- Holds a hitch hook's sprung catch open, so that one person can unhitch a tool.
- Datum: its own pivot, a 6 mm pin through two cheeks 20 apart.
- Catch pivot: 55 ahead, 3 below.
- Shut catch: its heel is an upright face 17 ahead, from 10 to 38 above.
- The heel's lower corner is 32.5 from the datum while a ball passes (catch at 20°) and 40 when the catch is lifted by hand (30.5°).
- It must drop in by its own weight on level ground, only after a hand lift, and let go at a finger's push from behind.
- A stop in the hook limits its forward lean to 54°.
- Under pivot and tab the hook has a flat floor, 8 below the datum. The lift arms tilt the whole hook back by up to 19°.
- Load: about 40 N from the catch. Mud and rain. 50 a year.

The difference between 32.5 and 40 mm does the work here. The stay's arm reaches 38 from its pivot: 31 to the centre of a round end of 7 mm radius. A passing ball leaves the heel in its way. A hand lift clears it by 2 mm, and the stay falls under the catch.

Leaning at 54°, it holds the catch at about 26°, more than the 20° a ball needs.

With the catch shut, the arm rests on the heel and leans forward by 19°. There its weight outweighs the tab behind the pivot. The tab is 6 high, from 6 below the pivot up to the pivot's level, and reaches 19 back for a finger.

The tab is that low so that the stay surely drops in on level ground. Raised arms or a full press of the tab tip it back until the tab meets the hook's floor. A tab 10 high, centred on the pivot's level, would let it back to a lean of 7°. It would balance at 9°, so on level ground it would stay back, and the next hand lift would find nothing to hold the catch. The tab of 6, with corners of 2 mm radius, stops the stay at 12° and puts the balance at 5°, so that the stay falls forward again without a spring.

It is laser cut from 20 mm S355 and ground to 19.4, which leaves 0.3 at each cheek. The 6.5 mm pin hole is drilled and stays free in mud.

The part in FreeCAD (millimetres):

```python
"""Catch stay. It leans on the catch's heel. A ball opens the catch by 20 degrees only; lifted right up by hand, the catch lets the stay fall under it, and stays open until the stay's tab is pressed."""

import math
import FreeCAD as App
import Part
from FreeCAD import Vector

CATCH_T = 19.4
CATCH_PIN = (-100, 322)
HEEL = 38
STAY_PIN = (-45, 325)
STAY_PIN_D = 6
STAY_L = 31
STAY_R = 7
STAY_LEAN = math.degrees(math.asin((STAY_PIN[0] - CATCH_PIN[0] - HEEL - STAY_R) / STAY_L))

x = -CATCH_T / 2
axis = Vector(1, 0, 0)

# the arm, drawn upright and then leaned about its pin
low_a, low_b = Vector(x, -STAY_R, 0), Vector(x, STAY_R, 0)
top_a, top_b = Vector(x, -STAY_R, STAY_L), Vector(x, STAY_R, STAY_L)
profile = Part.Wire([
    Part.Arc(low_a, Vector(x, 0, -STAY_R), low_b).toShape(),
    Part.LineSegment(low_b, top_b).toShape(),
    Part.Arc(top_b, Vector(x, 0, STAY_L + STAY_R), top_a).toShape(),
    Part.LineSegment(top_a, low_a).toShape(),
])
stay = Part.Face(profile).extrude(axis * CATCH_T)
stay.rotate(Vector(0, 0, 0), axis, STAY_LEAN)

# the tab: it meets the hook's floor while the stay still leans ahead of its balance
tab = Part.makeBox(CATCH_T, 19, 6, Vector(x, 0, -6))
tab = tab.makeFillet(2, [e for e in tab.Edges
                         if abs(e.CenterOfMass.x) < 1e-6 and e.CenterOfMass.y > 19 - 1e-6])

pin_hole = Part.makeCylinder((STAY_PIN_D + 0.5) / 2, CATCH_T + 2, Vector(x - 1, 0, 0), axis)

result = stay.fuse(tab).cut(pin_hole).removeSplitter()
Part.show(result)
```
